- In an elastic metal rover wheel, 40 leaf springs hang on rods round the hub. This part closes the row on its outboard side and holds the rods' free ends.
- Datum: the wheel's axis and the hub's collar face.
- Hub: 119 mm spigot, 2.8 mm long; on a 62.8 mm radius six M3 threads every 60° from 7.5°, and three 3 mm dowels at 97.5°, 142.5° and 322.5°.
- Rods: 3 mm, on an 80 mm radius, every 9° from 4.5°. They end 3 mm beyond the collar face. Their other ends are fixed, and all 40 must enter together, by hand.
- On a sharp stone the tread's ears, at a radius of 156.8 mm, may move in by 72 mm. This part must then stop them.
- Load: 380 N m about the axis, shared with the flange at the rods' other end; 700 N on the rim.
- Sand and damp; 12 a year.

The tread's stroke sets the outside: 156.8 - 72 = 85 mm radius, so a 170 mm disc. The rods' ends set the thickness, 3 mm.

Half the torque, 190 N m, leaves through three dowels: 190 / 0.0628 / 3 = 1.0 kN each. On 3 × 3 mm that is 112 MPa of pressure, which 7075-T6 carries easily. It also suits a rim that has to take knocks.

Getting 40 rods in at once is the real difficulty. The holes are 3.1 mm, with 45° lead-ins 4.8 mm wide on the face that meets the rods. The dowel holes are reamed to 3.02 mm, so the dowels locate the disc and the rods don't.

Between rods and collar, 24 holes of 10 mm save weight. About 0.8 mm of metal stays between them and the nearest lead-ins.

It is milled from plate with the lead-ins up. The bore, 119.1 mm, slips over the hub's spigot.

The model, in build123d:

```python
"""Outboard flange. Its outer face lies on z = 0; the face with the lead-ins, z = 3, lies on the hub's collar. Angles run anticlockwise as seen from the springs."""

import math
from build123d import *

TILES = 40
STEP = 360 / TILES
ROOT_R = 80
ROD_SLIP, ROD_LEAD_IN = 3.1, 4.8  # the rods' holes in the closing flanges
FLANGE_D, FLANGE_BORE, FLANGE_T = 170, 119, 3
FLANGE_HOLES, FLANGE_HOLE_D, FLANGE_HOLE_R = 24, 10, 72
COLLAR_SCREW_R = 62.8
COLLAR_ANGLES = [7.5 + 60 * k for k in range(6)]
COLLAR_DOWELS, DOWEL_SLIP = (97.5, 142.5, 322.5), 3.02
CLEAR = {2: 2.4, 3: 3.4, 4: 4.5, 5: 5.5, 6: 6.6, 8: 9}
Z = Vector(0, 0, 1)
DOWN = (Align.CENTER, Align.CENTER, Align.MAX)


def polar(r, angle, z=0):
    return Vector(r * math.cos(math.radians(angle)), r * math.sin(math.radians(angle)), z)


def facing(normal, points):
    """Places on a face, each with its z pointing out of the material."""
    return [Plane(origin=p, z_dir=normal).location for p in points]


def circle_of(r, angles, z, normal=Z):
    return facing(normal, [polar(r, a, z) for a in angles])


def every(count, start=0):
    return [start + 360 * k / count for k in range(count)]


def drilled(places, d, depth):
    with Locations(*places):
        Cylinder(d / 2, depth, align=DOWN, mode=Mode.SUBTRACT)


ROD_HOLES = circle_of(ROOT_R, every(TILES, STEP / 2), FLANGE_T)


def flange_disc(rod_hole, lightened):
    with BuildPart() as flange:
        with BuildSketch():
            Circle(FLANGE_D / 2)
            Circle(FLANGE_BORE / 2 + 0.05, mode=Mode.SUBTRACT)
            if lightened:
                with PolarLocations(FLANGE_HOLE_R, FLANGE_HOLES):
                    Circle(FLANGE_HOLE_D / 2, mode=Mode.SUBTRACT)
        extrude(amount=FLANGE_T)
        drilled(ROD_HOLES, rod_hole, FLANGE_T)
        drilled(circle_of(COLLAR_SCREW_R, COLLAR_DOWELS, FLANGE_T), DOWEL_SLIP, FLANGE_T)
        drilled(circle_of(COLLAR_SCREW_R, COLLAR_ANGLES, FLANGE_T), CLEAR[3], FLANGE_T)
    return flange.part


mouths = ROD_HOLES
lightened = True

with BuildPart() as flange:
    add(flange_disc(ROD_SLIP, lightened))
    with Locations(*mouths):
        Cone(1, ROD_LEAD_IN / 2, ROD_LEAD_IN / 2 - 1, align=DOWN, mode=Mode.SUBTRACT)

result = flange.part
```
